Design the left post that holds up the bridge of a benchtop screwdriving robot. Datum: centre of its foot, y to the rear, z up.

- Deck below: M8 screws come up at y -42 and 39, and a 6 mm dowel at y -12.
- Bridge at z 321: M8 screws come down at y -12 and 39, with a 6 mm dowel at y -42.
- A 17 mm cable loom climbs from the deck to the bridge through openings from y -4 to 28 in the deck and to 31 in the bridge.
- A feeder bracket sits on the outer face, with M5 screws at z 34, y -42 and 39. The feeder's 4 mm cord enters between them through an M12 x 1.5 gland at y 9.
- The sheet shell leaves an opening from y -50.3 to 50.5, and 15.5 mm inward of the centre.

Up to 200 N presses down, and 125 N pushes sideways at the top when both heads start together. We need 300 a year, and as many mirrored ones.

The post must be stiff sideways, carry a loom and take screws at both ends. A hollow section does all three, so I extrude it in 6063-T6, saw it and face the ends to 321 mm. Left and right posts share one die, about 190 m a year.

The section is 30 x 100 mm with 4 mm side walls. The rear chamber, 22 x 35 mm, takes the loom and the feeder cord. A smaller one in front saves metal. Solid ribs between and beside them hold the M8 threads, 20 mm deep or more, and the dowels.

With both ends held, 125 N sways it by Fh³/12EI, about 0.03 mm, for I = 1.8 x 10⁵ mm⁴. The sway passes once the heads stop accelerating.

The M5 threads at z 34 lie in the solid ribs, above the ends of the M8 holes. The gland's thread goes through the 4 mm wall straight into the loom's chamber. Two M5 holes on the inner face take accessories. The post is powder coated white.

CAD program (CadQuery, mm):

```python
"""Upright left. Hollow section; the looms climb in its rear chamber."""

import cadquery as cq

SIDES = {"left": -1, "right": 1}
PITCH = {3: 0.5, 4: 0.7, 5: 0.8, 6: 1.0, 8: 1.25}
DOWEL_PRESS = 5.98
FLOOR_Z = 14
FLOOR_T = 12
POST_L = 114.5
DECK_T = 12
DECK_SEAT = 0.5
POST_Z = FLOOR_Z + FLOOR_T
UNDER_DECK = POST_Z + POST_L
DECK_TOP = UNDER_DECK + DECK_T
DECK_Z = DECK_TOP - DECK_SEAT
UPRIGHT = (30, 100)
UPRIGHT_HOLES, DUCT = (-42, -12, 39), (-4, 31)
BEAM_Z = 519
BEAM_H = 92
UPRIGHT_L = BEAM_Z - BEAM_H / 2 - DECK_Z
FEEDER_Z = 218
FEEDER_SHELF_T = 12
ANGLES_Y = (UPRIGHT_HOLES[0], UPRIGHT_HOLES[2])
ANGLE_DROP = -20
X = cq.Vector(1, 0, 0)
Z = cq.Vector(0, 0, 1)


def turned(profile, points, way):
    """A revolved feature from (diameter, height) pairs."""
    body = (
        cq.Workplane("XZ")
        .polyline([(d / 2, z) for d, z in profile])
        .close()
        .revolve(360, (0, 0, 0), (0, 1, 0))
        .val()
    )
    return cq.Workplane("XY").newObject(
        [body.moved(cq.Location(cq.Plane(origin=p, normal=way))) for p in points]
    )


def tapped(m, depth, points, way):
    """Blind threads, with the tap drill running 2.5 pitches further."""
    core, floor = round(m - PITCH[m], 1), depth + 2.5 * PITCH[m]
    return turned([(0, 0), (m, 0), (m, depth), (core, depth), (core, floor), (0, floor + 0.18 * core)], points, way)


GLAND_AT = (9, FEEDER_Z - FEEDER_SHELF_T + ANGLE_DROP - DECK_Z)
s = SIDES["left"]

half = UPRIGHT[0] / 2
upright = cq.Workplane("XY").box(*UPRIGHT, UPRIGHT_L, centered=(True, True, False)).edges("|Z").fillet(1.5)
for y0, y1 in (DUCT, (UPRIGHT_HOLES[0] + 8, UPRIGHT_HOLES[1] - 8)):
    chamber = (
        cq.Workplane("XY", origin=(0, (y0 + y1) / 2, 0))
        .box(UPRIGHT[0] - 8, y1 - y0, UPRIGHT_L, centered=(True, True, False))
        .edges("|Z")
        .fillet(3)
    )
    upright = upright.cut(chamber)

upright = upright.cut(tapped(8, 21, [(0, y, 0) for y in UPRIGHT_HOLES[::2]], Z))
upright = upright.cut(tapped(8, 20, [(0, y, UPRIGHT_L) for y in UPRIGHT_HOLES[1:]], Z * -1))
for y, z, way in ((UPRIGHT_HOLES[1], 0, Z), (UPRIGHT_HOLES[0], UPRIGHT_L, Z * -1)):
    upright = upright.cut(turned([(0, 0), (DOWEL_PRESS, 0), (DOWEL_PRESS, 8), (0, 9.8)], [(0, y, z)], way))
upright = upright.cut(tapped(5, 13, [(s * half, y, GLAND_AT[1]) for y in ANGLES_Y], X * -s))
# M12 x 1.5 for the feeder cord's gland
gland = cq.Workplane("YZ", origin=(s * half, 0, 0)).pushPoints([GLAND_AT]).circle(12 / 2).extrude(-s * 5)
upright = upright.cut(gland)
# accessory holes
upright = upright.cut(tapped(5, 8, [(-s * half, y, UPRIGHT_L - 56) for y in (-10, 37)], X * s))

result = upright
```
